- Carries one side of a tilting linkage on a lifter's turning head.
- Datum: x = 0 on the head's rotation axis, z = 0 at its underside. It stands on the head's flat side, 53 mm from the axis.
- The head offers M8 threads at x ±30, z 18 and 50, and 8 mm dowel holes at x ±30, z 34.
- A bush, 23 mm outside with a 1.5 mm flange on the outer face, sits at x 66, z 68 and takes 7.5 kN. A fixed 20 mm pin sits at x 32, z 98 and takes 6 kN.
- A link sweeps past, 12 mm from the head's side.
- Below, a ring turns relative to the head. Its bore radius is 82 mm and its top is at z 6.
- Outdoors, 300 a year.

The link passes 12 mm from the head, so a 10 mm plate leaves 2 mm. The bush's flange takes 1.5 mm of that, and the M8 screws are countersunk. Two dowels fix the plate's position and the screws clamp it.

Low down the plate must stay inside the ring. Its foot is 90 mm wide, so the outer corner lies √(45² + 63²) = 77 mm from the axis, clear of the 82 mm bore. In front of that, the lower edge steps up to z 37, well above the ring.

The front reaches x 95, which leaves 17.5 mm of steel beside the bush. The top edge slopes from z 108 at the back to 142 at the front and keeps about 18 mm over the fixed pin. The bush presses on its hole with 7,500/(23 × 10) = 33 MPa, easy for S355.

It is laser cut and tumbled. The holes are then made in one jig, since they set the linkage's geometry. Paint keeps rust off outdoors; the holes are masked for it, and so is the area that lies on the head, where paint would creep and slacken the screws.

The model, in build123d:

```python
"""Side plate, drawn flat: x is the brief's x, and y is the brief's z plus 58 mm.
The face at z = 0 lies on the head, and z = 10 is the outer face."""

from build123d import *

M8_SINK = 17.92  # countersink of ISO 10642 M8
LEAD = 0.5  # lead-in chamfer
DOWEL_D = 8
SIDE_T, SIDE_HALF, SIDE_LOW, SIDE_WAIST, SIDE_CORNER = 10, 45, 60, 95, 8  # thickness, half the foot's width, heights of foot and step, corner radius
SIDE_FRONT, SIDE_TOPS = 95, (166, 200)  # the side plate's top edge rises toward its front
SIDE_FIX_X = 30
SIDE_SCREW_Z = (76, 108)
SIDE_DOWEL_Z = 92
LINK_PIVOT = (66, 126)
STRUT_PIVOT = (32, 156)
PIN_D = 20
BUSH_D = 23
LOW = (Align.CENTER, Align.CENTER, Align.MIN)


def hole(at, into, d, depth, sink=0):
    """Cuts a hole from the point, with a 90 degree countersink of that diameter."""
    with Locations(Plane(at, z_dir=into)):
        Cylinder(d / 2, depth, align=LOW, mode=Mode.SUBTRACT)
        if sink:
            Cone(sink / 2, d / 2, (sink - d) / 2, align=LOW, mode=Mode.SUBTRACT)


SIDE_SCREWS = [(side * SIDE_FIX_X, z) for side in (1, -1) for z in SIDE_SCREW_Z]
SIDE_DOWELS = [(side * SIDE_FIX_X, SIDE_DOWEL_Z) for side in (1, -1)]
SIDE_FOOT = [(-SIDE_HALF, SIDE_LOW), (SIDE_HALF, SIDE_LOW), (SIDE_HALF, SIDE_WAIST)]


def side_holes(z, way):
    """Cuts all the plate's holes, from the outer face at that level."""
    hole((*LINK_PIVOT, z), (0, 0, way), BUSH_D, SIDE_T, BUSH_D + 2 * LEAD)
    hole((*STRUT_PIVOT, z), (0, 0, way), PIN_D, SIDE_T)
    for at in SIDE_SCREWS:
        hole((*at, z), (0, 0, way), 8.5, SIDE_T, M8_SINK)
    for at in SIDE_DOWELS:
        hole((*at, z), (0, 0, way), DOWEL_D, SIDE_T)


with BuildPart() as plate:
    with BuildSketch() as outline:
        Polygon(*SIDE_FOOT, (SIDE_FRONT, SIDE_WAIST), (SIDE_FRONT, SIDE_TOPS[1]), (-SIDE_HALF, SIDE_TOPS[0]), align=None)
        fillet(outline.vertices(), SIDE_CORNER)
    extrude(amount=SIDE_T)
    side_holes(SIDE_T, -1)

result = plate.part
```
